A chiller's control electronics sit on this one carrier above its water circuit. Datum: underside, at the first of three M5 support studs, x right seen from the rear, y forwards; the others are at 113, 0 and −50, 200. M4 screws join it to the front panel (back face y 360; x −53, 193, z 41) and right side (inner face x 219; y −2, 277, z 12). Boards lie at 155, 164 (100 x 160), 39, 49 (130 x 80), 128, 327 (36 x 60) and 59, 229 (50 x 130). A display with five keys faces forwards at x 46, z 39, beside a breaker (26 x 32) at 166, 41. Three motor plugs connect at the rear; sensor wires arrive with plugs fitted. The mains come in through a 19 mm grommet at the rear (x 198, z 50), two switches' leads through another at the left (y 194, z 50). M5 studs hold three earth lugs (x 194; y 14, 39, 64) and two motor capacitors (one on the floor at −40.5, 216, one at the rear at x 139, z 48). The service board's socket needs a 14 x 13 opening in front at x 128, z 15.6. Mains and signal wires stay apart. A swaying compressor begins at x −73, the cover at z 79.8. Build rate: 1,500 a year.

The boards need a floor and the controls an upright face, so the tray is one 1.21 galvanised sheet with four folded walls, punched on standard tools. Bare zinc also lets earth lugs make contact.

Front, left and rear walls are 74 high, 5.8 under the cover. The front one is the control face, with a digit window, five 14 mm key holes and the breaker's cutout. The right wall is only 26, enough for the side's screws. The left wall stays 10 from the compressor.

Twenty holes take pressed-in standoffs, and four tapped collars the panel screws.

Three 30 mm notches, open at the top of the walls, let wires be laid in with their plugs on. Motor sockets snap into three windows in the rear wall, each of another width.

Eighteen equal 4.8 holes take tie holders, tall ones for mains wires and low ones for signals, which keeps the two at different heights.

CAD program (build123d, mm):

```python
"""Tray, drawn in the whole chiller's coordinates: the brief's datum lies at x -4, y 186, z 229, and the axes point the same ways."""

from math import radians, sin
from build123d import *

X, Y, Z = Vector(1, 0, 0), Vector(0, 1, 0), Vector(0, 0, 1)
CUT = Mode.SUBTRACT
ON_FLOOR = (Align.CENTER, Align.CENTER, Align.MIN)
WIDTH = 435
DEPTH = 547
T = 1.21
T_BASE = 1.52
BEND = 1.5
K = BEND + T
X_SIDE, X_FRAME = WIDTH / 2 - T, WIDTH / 2 - 2 * T  # outer and inner face of the side panels
Y_INSIDE = DEPTH - T
RIM = 26
RETURN = 20
COLLAR = 1.3
CLEAR_M5 = 5.5
Y_DECK = (284, 406)
Z_DECK = 20
EAR_INNER = 198
SOCKET_WINDOW = ((99.5, 257), (208.5, 292.5))
TUBE_PITCH = 25.4
ROW_PITCH = TUBE_PITCH * sin(radians(60))
ROWS = [[(487 + ROW_PITCH * row, 22 + TUBE_PITCH * (i + row % 2 / 2)) for i in range(8)] for row in range(3)]  # y and z of the condenser's tubes, from the rear row on
TIERS = [[ROWS[0][i + 1], ROWS[0][i], ROWS[1][i], ROWS[1][i + 1], ROWS[2][i + 1], ROWS[2][i]] for i in (6, 4, 2, 0)]
TUBES = [tier[k] for n, tier in enumerate(TIERS) for k in ((4, 5, 2, 3, 0, 1) if n % 2 else range(6))]  # as the refrigerant meets them
LINE_D = 6.35
SWITCH_TEE = Vector(-88, 360, TUBES[0][1])
CLIP_BAND = 0.6
CUSHION = 3
CLIP_REACH = 12
CLIP_WALL = CUSHION + CLIP_BAND
X_POST, Y_POST = SWITCH_TEE.X + LINE_D / 2 + CLIP_WALL, 388  # left face and middle of the post under the third support stud
X_TRAY, Y_TRAY, Z_TRAY, TRAY_H = -67, 170, 229, 74
Y_FASCIA = Y_INSIDE  # outer face of the tray's front wall
BOARD, STANDOFF, BOARD_INSET = 1.6, 8, 5
BOARDS = {  # middle, size
    "Control": (Vector(151, 350, Z_TRAY + STANDOFF), (100, 160)),
    "Valve": (Vector(35, 235, Z_TRAY + STANDOFF), (130, 80)),
    "Service": (Vector(124, 513, Z_TRAY + STANDOFF), (36, 60)),
    "Display": (Vector(42, Y_FASCIA - STANDOFF - BOARD, 268), (116, 52)),
}
SUPPLY, SUPPLY_SIZE = Vector(55, 415, Z_TRAY + STANDOFF), (50, 130)
CAPACITOR, CAPACITOR_D, FAN_CAPACITOR = Vector(-10, 402, Z_TRAY + T + 24), 45, Vector(135, Y_TRAY + T, 254)
BREAKER, EARTH_STUDS = Vector(162, Y_FASCIA, 270), [Vector(190, y, Z_TRAY) for y in (200, 225, 250)]  # one lug each; the mains earth has the first to itself
TRAY_POSTS = [Pos(x, Y_TRAY + 4) for x in (-4, 109)]
POST_STUD = Pos(0, 12)
DIGITS, DIGITS_WINDOW, KEYS = (0, 11), (52, 20), [(x, -12) for x in (-36, -18, 0, 18, 36)]  # on the display board
KEY_HOLE = 14  # the keys end flush with the wall, and are pressed through the overlay
MOUNT_HOLE = 4.8
Z_WIRES = Z_TRAY + 50
X_LEFT_LANE, X_MIDDLE_LANE, X_RIGHT_LANE, Y_SIGNAL_LANE, Y_MAINS_LANE = -50, 90, 206, 286, 312
X_SENSOR_SADDLE = -10
X_SOCKET_SADDLE = 38
SADDLE_NOTCH = 30
X_MAINS_BUSH, Y_SWITCH_BUSH, X_LEAK_LEAD, Z_POST_TIES = 194, 380, 13, (45, 105, 180)
MOTOR_SOCKETS = {"Winding": (95, 1), "Fan": (113, 2), "Pump": (158, 3)}  # x, and columns of two pins: no plug fits another's socket
MINI_FIT = 4.2
X_SOCKET_WING = SOCKET_WINDOW[0][0] - 12


def at(point, way=Z, across=None):
    """A place whose z axis points along way."""
    return Plane(Vector(point), x_dir=across, z_dir=way).location


def rear(xz, out=0):
    """A place on the rear panel, looking out; its x is the product's x and its y is up."""
    return at((xz[0], -out, xz[1]), -Y, X)


def front(xz, y=DEPTH):
    """A place on the front, looking out; its y is up."""
    return at((xz[0], y, xz[1]), Y, -X)


def side(s, y, z, x=X_SIDE):
    return at((s * x, y, z), s * X, s * Y)


def lift(height):
    return Pos(0, 0, height)


def on_faces(holders, *faces):
    """The places of the tie holders on these faces, or of all."""
    return [place for face in faces or holders for place in holders[face].values()]


def corners(size, inset=BOARD_INSET):
    return list(GridLocations(size[0] - 2 * inset, size[1] - 2 * inset, 2, 2))


SIDE_TRAY = {1: [side(1, y, 241) for y in (184, 463)], -1: []}
FRONT_TRAY = [front((x, 270)) for x in (-57, 189)]
FOOT_STUDS, HEAD_STUDS = ([post * POST_STUD * lift(z) for post in TRAY_POSTS] + [Pos(X_POST + 27, Y_POST - 2, h - T_BASE)] for z, h in ((0, Z_DECK), (Z_TRAY - T_BASE, Z_TRAY)))  # the pipe post's last
BOARD_PLACES = {name: Pos(middle) for name, (middle, _) in BOARDS.items()} | {"Display": at(BOARDS["Display"][0], Y, -X)}
FLOOR_HOLES = [BOARD_PLACES[n] * c for n in ("Control", "Valve", "Service") for c in corners(BOARDS[n][1])] + [Pos(SUPPLY) * c for c in corners(SUPPLY_SIZE)]
DISPLAY_HOLES = [BOARD_PLACES["Display"] * c * lift(BOARD) for c in corners(BOARDS["Display"][1])]
TRAY_STUDS = [*map(Pos, EARTH_STUDS), Pos(CAPACITOR.X - CAPACITOR_D / 2 - CLIP_REACH, CAPACITOR.Y, Z_TRAY), at(FAN_CAPACITOR + (0, -T, 23), Y)]
TRAY_BUSHES = [rear((X_MAINS_BUSH, Z_WIRES), -Y_TRAY), at((X_TRAY, Y_SWITCH_BUSH, Z_WIRES), -X)]
Z_SADDLES = Z_TRAY + TRAY_H - SADDLE_NOTCH / 2
SADDLES = [*[rear((x, Z_SADDLES), -Y_TRAY) for x in (X_SENSOR_SADDLE, X_SOCKET_SADDLE)], at((X_TRAY, Y_MAINS_LANE, Z_SADDLES), -X, -Y)]
SOCKET_PLACES = {name: rear((x, Z_WIRES), -Y_TRAY) for name, (x, _) in MOTOR_SOCKETS.items()}
TIE_MOUNTS = {  # by the face that carries them; the bundle runs along each one's x
    "floor": {name: at((x, y, Z_TRAY + T), Z, way) for name, x, y, way in (
        ("left", X_LEFT_LANE, 245, Y), ("switches", X_LEFT_LANE, 325, -Y), ("cross1", -12, Y_SIGNAL_LANE, X), ("cross2", 55, Y_SIGNAL_LANE, X),
        ("middle1", X_MIDDLE_LANE, 318, Y), ("middle2", X_MIDDLE_LANE, 348, Y), ("middle3", X_MIDDLE_LANE, 448, -Y), ("front", 45, 497, X))},
    "rear": {"wall": at((40, Y_TRAY, 245), -Y, -X)},
    "left post": {f"riser{i + 1}": TRAY_POSTS[0] * at(Z * z, -Y, Z if i else Z - X) for i, z in enumerate(Z_POST_TIES)},
    "right post": {"pump1": TRAY_POSTS[1] * at((0, T_BASE, Z_POST_TIES[-1]), Y, X + Z)},
    "deck": {f"deck{i + 1}": at((X_LEAK_LEAD, y, Z_DECK), Z, -Y) for i, y in enumerate((Y_DECK[1] - 10, Y_DECK[0] + 10))},
    "wing": {name: at((X_SOCKET_WING + T_BASE, y, z), X, way) for name, y, z, way in (("wing1", 82, 286, Y + Z / 4), ("wing2", 78, 266, Y + Z / 3), ("wing3", 82, 252, Y + Z / 2))},
}
TIE_POSTS = {
    "floor": {name: at((x, y, Z_TRAY + T), Z, way) for name, x, y, way in (
        *[(f"right{i + 1}", X_RIGHT_LANE, 238 + 100 * i, Y) for i in range(3)], ("sockets", 142, 228, -Y), ("corner", 135, 260, -X),
        *[(f"trunk{i + 1}", x, Y_MAINS_LANE, -X) for i, x in enumerate((70, -35))])},
    "rear": {"pump2": at((MOTOR_SOCKETS["Pump"][0], Y_TRAY, 248), -Y, Z)},
    "side": {"outrigger": at((X_TRAY, Y_MAINS_LANE - 32, Z_WIRES + 4), -X, -Y)},  # keeps the compressor's wires off the hot discharge line
}


def block(a, b, mode=Mode.ADD):
    a, b = Vector(a), Vector(b)
    with Locations((a + b) / 2):
        Box(*map(abs, b - a), mode=mode)


def flange(a, b, inward, up, height, t=T):
    """A right-angle bend and its leg, along the sharp outer corner from a to b."""
    with BuildSketch(Plane(a, x_dir=inward, z_dir=inward.cross(up))) as section:
        with Locations((BEND + t, BEND + t)):
            Circle(BEND + t)
            Circle(BEND, mode=CUT)
        Rectangle(BEND + t, BEND + t, align=Align.MIN, mode=Mode.INTERSECT)
        with Locations((0, BEND + t)):
            Rectangle(t, height - BEND - t, align=Align.MIN)
    extrude(section.sketch, (Vector(b) - Vector(a)).length, dir=Vector(b) - Vector(a))


def pierce(places, d):
    with Locations(*places):
        Cylinder(d / 2, 14, mode=CUT)


def window(place, wide, high):
    with Locations(place):
        Box(wide, high, 8, mode=CUT)


def collars(places, depth, t=T):
    """Extruded M4 collars on the far face of a sheet, which lies depth under the screws' heads."""
    with Locations(*[place * lift(-depth - COLLAR) for place in places]):
        Cylinder((4 + t) / 2, COLLAR, align=ON_FLOOR)
    pierce(places, 4)


BREAKER_HOLE = 26, 32


def socket_size(name):
    return MOTOR_SOCKETS[name][1] * MINI_FIT + 3.4, 2 * MINI_FIT + 3.4


x0, x1, y0, y1 = X_TRAY + K, X_FRAME - K, Y_TRAY + K, Y_FASCIA - K
display = BOARD_PLACES["Display"] * lift(BOARD + STANDOFF)
with BuildPart() as part:
    block((x0, y0, Z_TRAY), (x1, y1, Z_TRAY + T))
    flange((X_FRAME, y0 + 1, Z_TRAY), (X_FRAME, DEPTH - RETURN - 3, Z_TRAY), -X, Z, RIM)
    flange((X_TRAY, y0 + 1, Z_TRAY), (X_TRAY, y1 - 1, Z_TRAY), X, Z, TRAY_H)
    flange((x0 + 1, Y_TRAY, Z_TRAY), (x1 - 1, Y_TRAY, Z_TRAY), Y, Z, TRAY_H)
    flange((x0 + 1, Y_FASCIA, Z_TRAY), (EAR_INNER, Y_FASCIA, Z_TRAY), -Y, Z, TRAY_H)
    collars(SIDE_TRAY[1] + FRONT_TRAY, 2 * T)
    pierce([hole * lift(-STANDOFF) for hole in FLOOR_HOLES] + [hole * lift(STANDOFF) for hole in DISPLAY_HOLES], 4.2)
    pierce(TRAY_STUDS, 5)
    pierce(HEAD_STUDS, CLEAR_M5)
    pierce(TRAY_BUSHES, 19)
    pierce(on_faces(TIE_MOUNTS, "floor", "rear") + on_faces(TIE_POSTS), MOUNT_HOLE)
    for saddle in SADDLES:
        window(saddle, SADDLE_NOTCH, SADDLE_NOTCH)
    for name, place in SOCKET_PLACES.items():
        window(place, *[size + 0.6 for size in socket_size(name)])
    pierce([display * Pos(*key) for key in KEYS], KEY_HOLE)
    window(display * Pos(*DIGITS), *DIGITS_WINDOW)
    window(at(BREAKER, Y, X), *BREAKER_HOLE)
    window(front((BOARDS["Service"][0].X, Z_TRAY + STANDOFF + BOARD + 6), Y_FASCIA), 14, 13)

result = part.part
```
